- Job: keep a wheel axle's bearings in their block on a small rover, and carry the seal that keeps sand out.
- Datum: the block's outer face, on the axle's line. The block has a 32 mm bore. The outer bearing (15 x 32 x 9) lies with its face 2.0 mm below the datum.
- The block has four M3 threads, 8 deep, on a 41 mm circle. Its face is 54 mm wide.
- Seal: 20 x 30 x 5, running on a 20 mm sleeve that turns with the axle.
- The turning hub begins 12 mm outside the datum.
- Load: the tyre can push the axle outward with 155 N. Tightening the screws must not load the balls.
- Sand and dust, outdoors.
- Four a year.

The plate has to stop the outer ring without squeezing it. A spigot 31.95 mm across centres it in the 32 mm bore and reaches 1.7 mm in. The ring lies 2.0 mm down, so 0.3 mm of end float remains and the screws pull only on the block's face.

The spigot is a ring with a 27 mm bore. It can touch only the outer ring, and clears the 20 mm sleeve.

The flange is 7 mm thick: 5 mm for the seal, pressed in flush from outside, and 2 mm behind it. The 30 mm recess leaves a 1.5 mm ledge that the seal is pressed against. That leaves 5 mm to the hub, enough for low screw heads. At 50 mm across, the flange is narrower than the block's 54 mm face. Four M3 screws share 155 N, 39 N each.

All the working faces are round, so I turn it from 6061, drill the four 3.4 mm holes in a jig and anodise it against wear by sand.

CAD program (FreeCAD, mm):

```python
"""Bearing plate."""

from math import cos, radians, sin

import FreeCAD as App
import Part
from FreeCAD import Vector

CLEAR = {3: 3.4, 4: 4.5, 5: 5.5, 6: 6.6}
B6002 = (15, 32, 9)


def ring_of(circle, count, start=0):
    """Points spaced evenly on a bolt circle."""
    return [(circle / 2 * cos(a), circle / 2 * sin(a)) for a in (radians(start + 360 * k / count) for k in range(count))]


PLATE_T, PLATE_SCREWS, SPIGOT = 7, ring_of(41, 4, 45), 2
END_FLOAT = 0.3  # between the plate's spigot and the outer ring, so that the screws never load the balls


def hole(d, depth, x, y, z):
    return Part.makeCylinder(d / 2, depth, Vector(x, y, z - depth))


def chamfered(section, size=0.4):
    """(diameter, z) corners, anticlockwise, as (radius, z) points with the outer corners broken; a third number is that corner's own chamfer."""
    corners, points = [Vector(c[0] / 2, 0, c[1]) for c in section], []
    for k, here in enumerate(corners):
        come = (here - corners[k - 1]).normalize()
        go = (corners[(k + 1) % len(corners)] - here).normalize()
        leg = section[k][2] if len(section[k]) > 2 else size
        if leg and here.x and go.cross(come).y > 0.9:
            points += [here - come * leg, here + go * leg]
        else:
            points.append(here)
    return points


def half_section(section, size=0.4):
    points = chamfered(section, size)
    return Part.Face(Part.makePolygon(points + [points[0]]))


def turn(section, size=0.4):
    return half_section(section, size).revolve(Vector(0, 0, 0), Vector(0, 0, 1), 360)


SEAL = (20, 30, 5)
PLATE_SECTION = [(27, END_FLOAT - SPIGOT), (B6002[1] - 0.05, END_FLOAT - SPIGOT), (B6002[1] - 0.05, 0), (50, 0), (50, PLATE_T), (SEAL[1], PLATE_T),
                 (SEAL[1], PLATE_T - SEAL[2]), (27, PLATE_T - SEAL[2])]

plate = turn(PLATE_SECTION)
plate = plate.cut([hole(CLEAR[3], PLATE_T, x, y, PLATE_T) for x, y in PLATE_SCREWS])

result = plate
Part.show(result)
```
